The cabinet of a book-lending robot has a recess in its front in which a separate screen column stands, and this part is the recess's wall, which keeps rain away from the books behind. Behind the cabinet's front face, the column's back lies 97 mm deep and the book rack's end wall 120 mm; the column is 288 mm wide with rear corners of 97 mm radius, and 3 mm larger all round from 643 mm above the foot, and the opening in the 3 mm ASA front is 306 mm wide. Its foot stands on a foam seal; the roof's underside is 727 mm above the foot at the back of the recess and falls forward at 56° to 561 mm at the front. The column blows its computers' warm air out backward, and 60 are made a year.

Between column and rack there are 23 mm for a wall and for moving air. A 3 mm ASA sheet uses little of that, and leaves 15 mm behind the column for the warm air and 6 mm beside it, or 3 mm less at its top.

In plan it is a U, 300 mm wide inside, whose two corners have a radius of 100 mm. They follow the column's own corners, and so wide a bend can be made hot over a simple form. The sheet is laser cut in the flat first, including the upper edge that falls with the roof, so nothing has to be trimmed after bending.

The legs end flush with the cabinet's front and are bonded into its opening, with 0.1 mm for glue. As both are ASA, they grow alike. The upper edge stays 0.3 to 0.6 mm below the roof, so that it never lifts it, and the straight lower edge sinks into the foam. Left open, the slit under the roof would let rain that runs off the roof's edge into the recess creep through to the books. Just before the roof is bonded on, a 5 mm bead of neutral-cure silicone is therefore laid along the whole upper edge. It needs that size at the back, where the edge is level under the falling roof and the slit widens to 5 mm on the books' side. The roof presses the bead flat, and it stays soft enough not to lift it. What is squeezed out into the recess is wiped off flush, as the column stands only 3 to 6 mm from the legs.

The part in build123d (millimetres):

```python
"""Niche. The wall of the recess in which the column stands. The cabinet's front face is at x = 352, with +x forward, and the foot at z = 542."""

import math
from collections import namedtuple
from build123d import *

SKIN = 3
FOAM_SQUEEZE = 1 / 3
UP = (0, 0, 1)
SIDES = (-1, 1)
HALF_W = 360
End = namedtuple("End", "way apex bow sweep corner seam")  # bow and corner are radii, sweep is half the bow's angle
NOSE = End(1, 560, 1300, 10, 155, 363)
RING_TOP = 540
CAB_X = (-505, 352)
CAB_FRONT_R = 122
CAB_TOP = 1282
SLOPE = 56
NICHE_X, NICHE_HALF_W, NICHE_R = 240, 150, 100
FOOT_SEAL = (5, 3)
CAB_Z = RING_TOP + FOOT_SEAL[1] * (1 - FOAM_SQUEEZE)
SLOPE_X = CAB_X[1] - CAB_FRONT_R


def sin(degrees):
    return math.sin(math.radians(degrees))


def cos(degrees):
    return math.cos(math.radians(degrees))


def tan(degrees):
    return math.tan(math.radians(degrees))


def outline(*points, on=Plane.XY):
    """A polygon; a third number rounds that corner."""
    spots, corners = [Vector(*p[:2]) for p in points], []
    for k, (spot, point) in enumerate(zip(spots, points)):
        if len(point) == 2:
            corners.append([spot])
            continue
        back, ahead = ((other - spot).normalized() for other in (spots[k - 1], spots[(k + 1) % len(spots)]))
        half, radius = back.get_angle(ahead) / 2, point[2]
        corners.append([spot + back * radius / tan(half), spot + (back + ahead).normalized() * radius * (1 / sin(half) - 1), spot + ahead * radius / tan(half)])
    edges = [Edge.make_three_point_arc(*c) for c in corners if len(c) > 1]
    edges += [Edge.make_line(a[-1], b[0]) for a, b in zip(corners, corners[1:] + corners) if (a[-1] - b[0]).length > 1e-6]
    face = Face(Wire(edges))
    return on * (face if face.normal_at().Z > 0 else -face)


def stand(origin, normal):
    """A plane that faces along a level direction, with its y upward."""
    return Plane(origin, x_dir=Vector(UP).cross(Vector(normal)), z_dir=normal)


def facing(centre, radius, turn, z):
    """The upright plane that touches a rolled wall at that angle."""
    return stand((centre[0] + radius * cos(turn), centre[1] + radius * sin(turn), z), (cos(turn), sin(turn), 0))


def square_cut(shape, centre, radius, turn, reach=(0.75, 1.05)):
    """A cut through a rolled wall with its sides square to the sheet; shape lies on the plane that touches the wall."""
    def stretched(edge, k):
        count = 1 if edge.geom_type == GeomType.LINE else 12
        points = [Vector(p.X * k, p.Y) for p in edge.positions([i / count for i in range(count + 1)])]
        return Edge.make_line(*points) if count == 1 else Edge.make_spline(points, parameters=list(range(count + 1)))
    return Solid.make_loft([facing(centre, k * radius, turn, 0) * Wire([stretched(e, k) for e in shape.edges()]) for k in reach], ruled=True)


def slope_z(x):
    """The underside of the roof."""
    return CAB_TOP - max(x - SLOPE_X - SKIN * tan(SLOPE / 2), 0) * tan(SLOPE)


def niche_plan(wall, z):
    x, w = NICHE_X - wall, NICHE_HALF_W + wall
    return outline((x, -w, NICHE_R + wall), (NOSE.apex, -w), (NOSE.apex, w), (x, w, NICHE_R + wall), on=Plane.XY.offset(z))


def slope_cut(centre, radius, turn):
    """What lies above the roof's underside on a quarter round, square to the sheet."""
    steps = [k * 7 for k in range(-7, 8)]
    points = [Vector(radius * tan(a), slope_z(centre[0] + radius * cos(turn + a)) - 0.3) for a in steps]
    curve = Edge.make_spline(points)
    top = [Vector(p.X, CAB_TOP + 20) for p in (points[-1], points[0])]
    shape = Face(Wire([curve, *(Edge.make_line(a, b) for a, b in zip([points[-1], *top], [*top, points[0]]))]))
    return square_cut(shape, centre, radius, turn, (0.6, 1.1))


with BuildPart() as part:
    extrude(niche_plan(SKIN, CAB_Z), slope_z(NICHE_X) - 0.6 - CAB_Z)  # a bead of silicone fills the slit under the roof
    extrude(niche_plan(0, CAB_Z), CAB_TOP, mode=Mode.SUBTRACT)
    split(bisect_by=Plane.YZ.offset(CAB_X[1]), keep=Keep.BOTTOM)
    add([slope_cut((NICHE_X + NICHE_R, s * (NICHE_HALF_W - NICHE_R)), NICHE_R, s * 135) for s in SIDES], mode=Mode.SUBTRACT)
    x = NICHE_X + NICHE_R + 4
    extrude(outline((x, slope_z(x) - 0.6), (x + 20, slope_z(x + 20) - 0.6), (x + 20, CAB_TOP), (x, CAB_TOP), on=Plane.XZ), HALF_W, both=True, mode=Mode.SUBTRACT)

result = part.part
```
